- Keeps dust in and outside air out where the lid-like door of a vacuum's bin closes.
- The ledge it lies on runs right round the bin's mouth. Measured from a line of 87.4 x 167 mm, with rear corners of radius 12 and square front corners, the ledge reaches 0.45 outward to a wall and 2 inward to the opening.
- A rib on the door, 1.5 wide just inside that line, stops 1.4 above the ledge on three sides. Along the front the door's round hinge barrel comes down to 1.2.
- Suction up to 6,000 Pa; opened at every emptying, and rinsed now and then.
- The door's catch is worked by a fingertip, so closing must stay easy.
- Needed: 300,000 a year.

Two unlike surfaces press on this seal, a narrow rib and a round barrel, and the door must still shut with a finger. Soft foam copes with both; solid rubber would need far more force for the same squeeze. The foam must be closed-cell: open cells would soak up the rinsing water and let air through.

It is 2 thick. The rib then sinks in by 0.6 and the barrel by 0.8, or 30 and 40 %, enough to take up some warp in a door this long.

The band is 3.2 wide. Its outer edge keeps 0.25 from the wall, so it drops in flat without buckling, and its inner edge reaches 1 over the opening. As a flat ring it is die-cut in one piece, so there is no butt joint to leak. It is glued to the ledge, and stays with the bin when the door opens.

CAD program (CadQuery, mm):

```python
"""Door seal. X points to the front, and z = 0 lies on the ledge; the origin is 17.7 behind the front of the 87.4 x 167 line."""

import cadquery as cq

BIN_X = (-69.7, 17.7)
BIN_Y = 83.5


def bin_block(grow, height):
    x0, x1, y = BIN_X[0] - grow, BIN_X[1] + grow, BIN_Y + grow
    r = 12 + grow
    return (
        cq.Workplane("XY", origin=(x0, 0, 0))
        .box(x1 - x0, 2 * y, height, centered=(False, True, False))
        .edges("|Z and <X")
        .fillet(r)
    )


thickness = 2

result = bin_block(0.2, thickness).cut(bin_block(-3, thickness))
```
